Behind the bed of a sheet folder, three supports catch the sheet so that it doesn't droop. This piece is the level member of one support.

- It starts at an upright flange and stands out to the rear. Its centre line is 29.5 mm below the table's surface.
- At the same height, two M8 bolts hold the flange, 26 mm to each side of that centre line, with 16 mm washers. A socket must fit over them.
- It should catch sheet to at least 500 mm behind the flange, and stay below the table's surface.
- The sheet weighs 25 kg. In the worst case its 250 N rests on one tip, and people lean on it too.
- Sheet slides over it daily, in damp rooms.
- 900 a year.

A plain cantilever does this job. I choose 25 × 25 × 2 mm square tube, sawn square at both ends to 600 mm, which gives 100 mm more reach than asked. Its flat top lies 17 mm below the table, so the sheet comes to rest on it without catching.

With 250 N at the tip the root carries 150 N m. The section modulus is about 1,240 mm³, so the stress is about 120 MPa, and the tip sinks between 5 and 6 mm. In S355 that leaves nearly three times in hand for somebody leaning on the end; mild steel would leave less than twice.

The washers leave 36 mm between them. A 25 mm tube keeps 5.5 mm on each side for the weld and the socket. A larger tube would be stiffer, but would close that gap.

A rear end left as sawn has sharp edges, which can cut a hand and scratch the sheet, and lets damp at the bare steel inside. So I break its edges by 0.5 mm, outside and inside, and close it with a plastic plug for 25 × 25 × 2 mm tube, pushed in after painting. The plug's head is no wider than the tube, so that the sheet doesn't catch on it.

CAD program (FreeCAD, mm):

```python
"""Rear arm."""

import FreeCAD as App
import Part
from FreeCAD import Vector
from math import sqrt

LIGHT_TUBE = (25, 25, 2, 3)
REAR_ARM_LENGTH = 600
EDGE_BREAK = 0.5  # round the rear end, outside and inside


def rounded_rectangle(width, height, radius):
    y, z = width / 2, height / 2
    r = radius
    m = r * (1 - sqrt(0.5))  # from the sharp corner to the middle of the arc, measured along y or z
    edges = [
        Part.LineSegment(Vector(0, -y + r, -z), Vector(0, y - r, -z)),
        Part.Arc(Vector(0, y - r, -z), Vector(0, y - m, -z + m), Vector(0, y, -z + r)),
        Part.LineSegment(Vector(0, y, -z + r), Vector(0, y, z - r)),
        Part.Arc(Vector(0, y, z - r), Vector(0, y - m, z - m), Vector(0, y - r, z)),
        Part.LineSegment(Vector(0, y - r, z), Vector(0, -y + r, z)),
        Part.Arc(Vector(0, -y + r, z), Vector(0, -y + m, z - m), Vector(0, -y, z - r)),
        Part.LineSegment(Vector(0, -y, z - r), Vector(0, -y, -z + r)),
        Part.Arc(Vector(0, -y, -z + r), Vector(0, -y + m, -z + m), Vector(0, -y + r, -z)),
    ]
    return Part.Face(Part.Wire([e.toShape() for e in edges]))


def box_section(width, height, wall, radius):
    outer = rounded_rectangle(width, height, radius)
    inner = rounded_rectangle(width - 2 * wall, height - 2 * wall, radius - wall)
    return outer.cut(inner).Faces[0]


section = box_section(*LIGHT_TUBE)
length = REAR_ARM_LENGTH

tube = section.extrude(Vector(length, 0, 0))
rear_end = max(tube.Faces, key=lambda face: face.CenterOfMass.x)  # closed by a plastic plug after painting
result = tube.makeChamfer(EDGE_BREAK, rear_end.Edges)
Part.show(result)
```
